Under a pool cleaner hang rows of flaps that close the gap to the floor. This is the upper half of a flap; six go in each machine, 360,000 a year.

Datum: the upper hinge axis and the flap's middle. The chassis holds the hinge in a round slot of 8.4 mm, open below. Lips close the slot only in places between 14.5 and 24 mm to each side of the middle. The flap enters where the slot is open and slides along it. Flaps stand 51 mm apart and must neither touch over their width nor jam.

The lower half turns on a parallel axis 36 mm away, in a C socket of 7.4 mm bore whose mouth passes a 2.6 mm plate. A rib in the socket's middle, 1.7 mm wide, reaches to 2.9 mm from that axis and stops it from sliding off.

The flap swings up to 57° and can be caught with 100 N. Going down, its underside lands on stops about 8.6 mm from the hinge axis: two of the six flaps have one at each side, the other four at one side only. Sandy pool water, no grease.

The flap has to swing freely and slide into place endwise, so both hinges are beads moulded on a plate. Acetal slides well in water without grease.

The plate is 49.4 mm wide and 2.6 mm thick. At the top are two beads of 8 mm, each about 13.5 mm long, placed where the lips are. Between them the plate runs on to the hinge axis and ends in a round edge. A small pip on each outer end brings the span to 49.9 mm, so neighbours touch at a point and not along their edges. Pulled straight with 100 N, the plate behind the beads carries 100 / (2 × 14 × 2.6) = 1.4 MPa.

Caught against its stops, on which the pads under the plate land, the link has far more to bear. 100 N square to the plate at the lower axis would bend an even plate of 2.6 mm behind the beads with 100 × (36 − 8.6) / (2 × 14 × 2.6² / 6) = 87 MPa, and acetal yields at about 65 MPa. So behind each bead the plate swells on its upper side from 2.6 mm to 3.5 mm where the pad begins, and tapers off again by 23 mm from the hinge axis, which brings the 87 MPa down to 48 MPa. Together with the pads it is up to 5.1 mm thick, and may sink a little on top, where nothing bears.

The 48 MPa holds with a stop at both sides. The four flaps that have only one bend with about twice as much, 96 MPa, and would yield. Each needs a second stop, 8.6 mm from the hinge axis and under its other pad, which lies between 10.7 and 24.7 mm from the flap's middle; both stops must meet the flap at the same angle. For the two rear flaps this is asked of the chassis's designer. For the two front ones it is asked of the designer of the throat, the piece that closes the slot's open middle once the flaps are in.

The lower bead is 7 mm across and runs the full width, with chamfered ends to start the socket. A groove 2 mm wide and 0.9 mm deep in its middle takes the rib.

Pockets from one side core both beads to an even wall. The link lies flat in the mould's parting, so there are no slides.

The model, in CadQuery:

```python
"""Skirt link."""

import cadquery as cq

DRAFT = 0.6
BEAD_R = 4
LOWER_BEAD_R = 3.5
LINK_W = 49.4
KNUCKLE_W = 14
FLAP_T = 2.6
LINK_L = 36
BEAD_END = 24.2
PIP_R = 1.6
FLAP_SPAN = 49.9
BEAD_POCKETS = (6.5, 17.5)  # from a link's middle
SIDES = (1, -1)


def oblong(x0, x1, width):
    """A plate with round edges about x0 and x1, centred across the link."""
    return (
        cq.Workplane("XY", origin=((x0 + x1) / 2, 0, 0))
        .slot2D(x1 - x0 + FLAP_T, FLAP_T)
        .extrude(width / 2, both=True)
    )


def knuckle_pockets():
    """They core the beads to an even wall"""
    return (
        cq.Workplane("XZ", origin=(0, BEAD_R + 0.5, 0))
        .pushPoints([(0, side * (LINK_W - KNUCKLE_W) / 2) for side in SIDES])
        .rect(2.8, KNUCKLE_W - 4)
        .extrude(BEAD_R + 0.5 + 1.2, taper=DRAFT)
    )


def bead_pockets():
    return (
        cq.Workplane("XZ", origin=(LINK_L, LOWER_BEAD_R + 0.5, 0))
        .pushPoints([(0, side * z) for side in SIDES for z in BEAD_POCKETS])
        .rect(2.4, 9.4)
        .extrude(LOWER_BEAD_R + 0.5 + 1, taper=DRAFT)
    )


def knuckles():
    """The two beads that hang in the chassis's slot, cored from above, each with a pad under the plate, a swell on top of it and a pip at its end."""
    inner = LINK_W / 2 - KNUCKLE_W
    plane = cq.Plane(origin=(0, 0, inner))
    bead = cq.Workplane(plane).circle(BEAD_R).extrude(BEAD_END - inner)
    pip = cq.Workplane(plane).circle(PIP_R).extrude(FLAP_SPAN / 2 - inner)
    root = cq.Workplane(plane).center(4.5, 0).rect(9, FLAP_T).extrude(KNUCKLE_W)
    pad = (
        cq.Workplane(plane)
        .polyline([(8, -1), (8.6, -2.9), (11, -2.9), (18, -1)])
        .close()
        .extrude(KNUCKLE_W)
    )
    # makes the plate 3.5 thick where the pad begins, against bending on the stops
    swell = cq.Workplane(plane).polyline([(3.3, 1), (8, 2.2), (28, 1)]).close().extrude(KNUCKLE_W)
    knuckle = bead.union(pip).union(root).union(pad).union(swell)
    return knuckle.mirror("XY", union=True).cut(knuckle_pockets())


# for the rib in the lower half's socket
groove = (
    cq.Workplane("XY", origin=(LINK_L, 0, 0))
    .circle(LOWER_BEAD_R + 0.6)
    .circle(LOWER_BEAD_R - 0.9)
    .extrude(1, both=True)
    .cut(cq.Workplane("XY").box(LINK_L, FLAP_T, 2, centered=(False, True, True)))
)

link = (
    cq.Workplane("XY", origin=(LINK_L, 0, 0))
    .circle(LOWER_BEAD_R)
    .extrude(LINK_W / 2, both=True)
    .edges("%CIRCLE")
    .chamfer(0.8)
    .union(oblong(2.8, LINK_L, LINK_W))
    .union(oblong(0, 4, LINK_W - 2 * KNUCKLE_W))
    .union(knuckles())
    .cut(bead_pockets())
    .cut(groove)
)

result = link
```
